Two bearings, 28 mm outside, sit in a bore in an aluminium housing and take all the thrust of a ball screw. Your part holds their outer rings in.

Take the screw's axis and the housing's face as datum, positive outward. The last ring ends at -1.5 mm. Its inner ring, 17.1 mm across, turns, and so does a 17 mm collar that runs from -1.5 to +4.5. Beyond it the screw is 15 mm. The housing has four M4 threads, 12 deep, on a 26 mm square round the axis.

The part also holds a urethane stop ring, 26.4 mm outside, round the screw. The ring's back lies at +3.1. The ring may push toward the housing with 2,082 N, and the bearings may push outward with the same. A carriage comes close, so nothing but the ring may stand beyond +8, or more than 20 mm from the axis sideways or up and down. 400 a year.

The clamping force must reach the rings and not the housing's face. A 27.9 mm spigot, 2.1 mm long, enters the bore and meets the outer ring while the flange is still 0.6 mm clear of the housing.

The spigot's face is relieved to 23 mm across, 1 mm deep, so it touches only the outer ring. The 19 mm bore leaves 1 mm round the collar.

At 2,082 N each screw carries about 520 N. I choose C45, milled from a slice of square bar and blackened, for stiffness in a flange only 5 mm thick. It is 37 mm square with 5.5 mm corners.

The back has a seat 26 mm across and 2.5 deep, which grips the stop ring by 0.4 mm and puts its back at 3.1. The screws are countersunk, so no head stands in the carriage's way.

CAD program (CadQuery, mm):

```python
"""Bearing retainer. Its spigot presses the outer rings while the flange stands clear of the housing; its back seats the stop ring, and no head stands out of it.

z runs outward from the flange's inner face, which lies 0.6 mm (RETAINER_GAP) outside the housing's face; FIXED_Y and FIXED_END_Y count from the housing's face.
"""

import cadquery as cq

LEAD_IN = 0.3
CLEARANCE = {2.5: 2.9, 3: 3.4, 4: 4.5, 5: 5.5, 6: 6.6}
FIXED_BEARING = (12, 28, 8, 17.1)  # 7001
FIXED_Y = -17.5
RETAINER_W, RETAINER_T, RETAINER_R, RETAINER_BORE, RETAINER_GAP = 37, 5, 5.5, 19, 0.6
RETAINER_SCREW = 4
RETAINER_SPAN = 26
RETAINER_SINK_D = 9
SPIGOT_D = 27.9
LIP_RELIEF_D = 23
LIP_RELIEF = 1
BUFFER_SEAT_D = 26
BUFFER_SEAT = 2.5
FIXED_END_Y = FIXED_Y + 2 * FIXED_BEARING[2]

retainer = (
    cq.Workplane("XY")
    .box(RETAINER_W, RETAINER_W, RETAINER_T, centered=(True, True, False))
    .edges("|Z")
    .fillet(RETAINER_R)
    .faces("<Z")
    .workplane()
    .circle(SPIGOT_D / 2)
    .extrude(RETAINER_GAP - FIXED_END_Y)
    .faces("<Z")
    .edges()
    .chamfer(LEAD_IN)
    .faces("<Z")
    .workplane()
    .cboreHole(RETAINER_BORE, LIP_RELIEF_D, LIP_RELIEF)
    .faces(">Z")
    .workplane()
    .hole(BUFFER_SEAT_D, BUFFER_SEAT)
    .faces(">Z")
    .edges(cq.selectors.RadiusNthSelector(-1))
    .chamfer(LEAD_IN)
    .faces(">Z")
    .workplane()
    .rarray(RETAINER_SPAN, RETAINER_SPAN, 2, 2)
    .cskHole(CLEARANCE[RETAINER_SCREW], RETAINER_SINK_D, 90)
)

result = retainer
```
